- Two of these hold down a 1.2 kg battery pack in a robotic mower, 48 mm apart along the pack.
- Datum: the tops of two plastic posts, midway between them.
- Posts: one 3.5 mm tapping screw each, 69 mm to either side.
- Pack: lithium-ion cells in a PVC sleeve, 112 mm wide between the posts, its top 25.1 mm above the datum. A foam pad, 66 by 108 mm and squeezed from 3 to 2.1 mm, pushes it up from below.
- Lid: inside faces 60.6 mm to either side at the pack's top, and a ceiling 32 mm up.
- The mower is turned over to change its blade. Allow twice the pack's weight, 12 N on each clamp.
- The pack must come out with a screwdriver only.
- Closed, humid space.
- Number: 6,000 a year.

A strip bent to a hat does this with four bends and two holes. It is laser-cut from galvanised sheet, which needs no further coat in a closed tub.

The strip is 16 mm wide and 1.9 mm thick. With 12 N at the middle of the 138 mm between its screws, the moment is 414 N·mm and the stress 43 MPa, and it sags about 0.35 mm. That is less than the pad's 0.9 mm of squeeze, so the foam stays squeezed when the mower lies on its back.

The foam's push comes on top. At this squeeze a soft closed-cell foam gives up to about 35 kPa, which is 250 N, or 125 N on each clamp. The bridge bows away from the pack's flat top, which then bears near its edges, some 17 mm inside the screws. With the 12 N, that makes 68.5 N at each edge, 1,165 N·mm and 121 MPa. Mild steel sheet yields at 140 MPa or more, so the strip holds.

Left sharp from the laser, the bridge's long edges could wear through the pack's sleeve to the cells. So the strip's long edges are rounded by 0.3 mm on the side that faces the pack. This is done on the flat blank, which is then bent with that side inward.

The legs have to pass between pack and lid. Their inner faces stand 58 mm out, 2 mm clear of the pack, and their outer faces at 59.9 mm just clear the lid. The bridge lies on the pack's top at 25.1 mm. The feet reach out to 75 mm, with 4.5 mm holes that leave the 3.5 mm screws some play for the posts' tolerance. Inner bend radii are 2 mm.

CAD program (build123d, mm):

```python
"""Battery clamp."""

from build123d import *

TUB_WALL = 3
TUB_BOTTOM = 56
FLOOR = TUB_BOTTOM + TUB_WALL
BATTERY = (70, 112, 68)
PAD_SET = 2.1
BATTERY_Z = FLOOR + PAD_SET
CLAMP_W, CLAMP_T, CLAMP_BEND_R, CLAMP_LEG_Y, CLAMP_FOOT_Z, CLAMP_SCREW_Y, CLAMP_END_Y = 16, 1.9, 2, 58, 104, 69, 75
CLAMP_HOLE = 4.5
CLAMP_EDGE_R = 0.3  # spares the pack's sleeve; rounded on the flat blank
BASE = (Align.CENTER, Align.CENTER, Align.MIN)


def rod(d, z0, z1, mode=Mode.ADD):
    """A plain round, at each current location."""
    with Locations((0, 0, min(z0, z1))):
        Cylinder(d / 2, abs(z1 - z0), align=BASE, mode=mode)


CLAMP_RISE = BATTERY_Z + BATTERY[2] - CLAMP_FOOT_Z

t, r, leg = CLAMP_T, CLAMP_BEND_R, CLAMP_LEG_Y
half = [(leg, CLAMP_RISE, r), (leg, 0, r + t), (CLAMP_END_Y, 0, 0), (CLAMP_END_Y, t, 0), (leg + t, t, r), (leg + t, CLAMP_RISE + t, r + t)]
points = half + [(-y, z, k) for y, z, k in half[::-1]]
with BuildPart() as clamp:
    with BuildSketch(Plane.YZ) as side:
        Polygon(*(p[:2] for p in points), align=None)
        for y, z, k in points:
            if k:
                fillet(side.vertices().sort_by_distance((y, z, 0))[0], k)
    extrude(amount=CLAMP_W / 2, both=True)
    fillet(clamp.edges().filter_by(Axis.Y).group_by(Axis.Z)[-2], CLAMP_EDGE_R)  # under the bridge, and on along legs and feet
    with Locations((0, -CLAMP_SCREW_Y), (0, CLAMP_SCREW_Y)):
        rod(CLAMP_HOLE, 0, t, Mode.SUBTRACT)

result = clamp.part
```
